A smooth cover for a multicopter's arm, between hub and motor pod. It carries only rotor wash and handling. Positions are in mm along the arm, from the end face of the hub's arm root.

- Inboard: the root is a tube, 37 outside and 33.4 inside. The joint must vanish under paint.
- A 22 mm spar runs through the middle and must be able to be drawn out.
- Outboard: a metal sleeve, 28.5 in diameter, begins at 243. The pod's neck, 35 in diameter, begins at 250.
- A collar of bore 35.4 and length 15 covers that joint from 247.5. For service it slides 15 towards the hub.
- At 45 °C the plastic skin grows 0.7 towards the pod, relative to the spar.
- Thirty a year.

One end is to be fixed and the other free, because the skin grows more than the spar. I bond the hub end and let the outer end slide.

It is a PA12 print with a 1.4 mm wall, made standing on end so that it comes out round. A spigot 8 mm long and 33.1 mm in diameter glues into the root. The outside starts at 37 mm, flush with the root, ready to be filled and painted.

The tip narrows inside to 28.8 mm, a slip fit that overlaps the sleeve by 5.7 mm. It ends at 248.7, so 1.3 mm stays open before the pod's neck: 0.7 mm for heat and the rest for scatter in printed length. The collar hides the gap.

The outside tapers to 35 mm but stays parallel over the last 15 mm, which gives the collar a straight path when it is slid back.

The model, in CadQuery:

```python
"""Arm fairing. z runs along the arm towards the pod, from the shoulder, which the glue line holds 0.1 off the root's end face. The metal sleeve is a slip fit in its tip. Parted from the hub to fit the printer; the joint is filled and painted over"""

import cadquery as cq

LEAD_IN = 0.5
SEAM, BOND = 0.1, 0.15  # glue lines: edge to edge, and in a lap; BOND is also the free gap round the sleeve, which gets no glue
HUB_WALL = 1.8
ARM_L = 455
ARM_ROOT_D, ARM_TIP_D, STUB_L, FAIRING_WALL, SPIGOT_L = 37, 35, 146, 1.4, 8
FAIRING_GAP = 1.3  # to the pod's neck, under the collar: room for the nylon to grow along the spar
COLLAR_L = 15
POD_NECK_X = -59
MOUNT_D = 28.5


def turned(points):
    """A solid of revolution about z from its section (radius, height)."""
    return cq.Workplane("XZ").polyline(points).close().revolve(360, (0, 0, 0), (0, 1, 0))


length = ARM_L + POD_NECK_X - FAIRING_GAP - STUB_L - SEAM
root, tip, seat = ARM_ROOT_D / 2, ARM_TIP_D / 2, MOUNT_D / 2 + BOND
spigot = root - HUB_WALL - BOND

result = turned([
    (spigot - FAIRING_WALL, -SPIGOT_L),
    (spigot - LEAD_IN, -SPIGOT_L),
    (spigot, LEAD_IN - SPIGOT_L),
    (spigot, 0),
    (root, 0),
    (tip, length - COLLAR_L),
    (tip, length),
    (seat + LEAD_IN, length),
    (seat, length - LEAD_IN),
    (seat, length - SPIGOT_L),
    (tip - FAIRING_WALL, length - COLLAR_L),
    (root - FAIRING_WALL, 4),
    (spigot - FAIRING_WALL, 2),
])
```
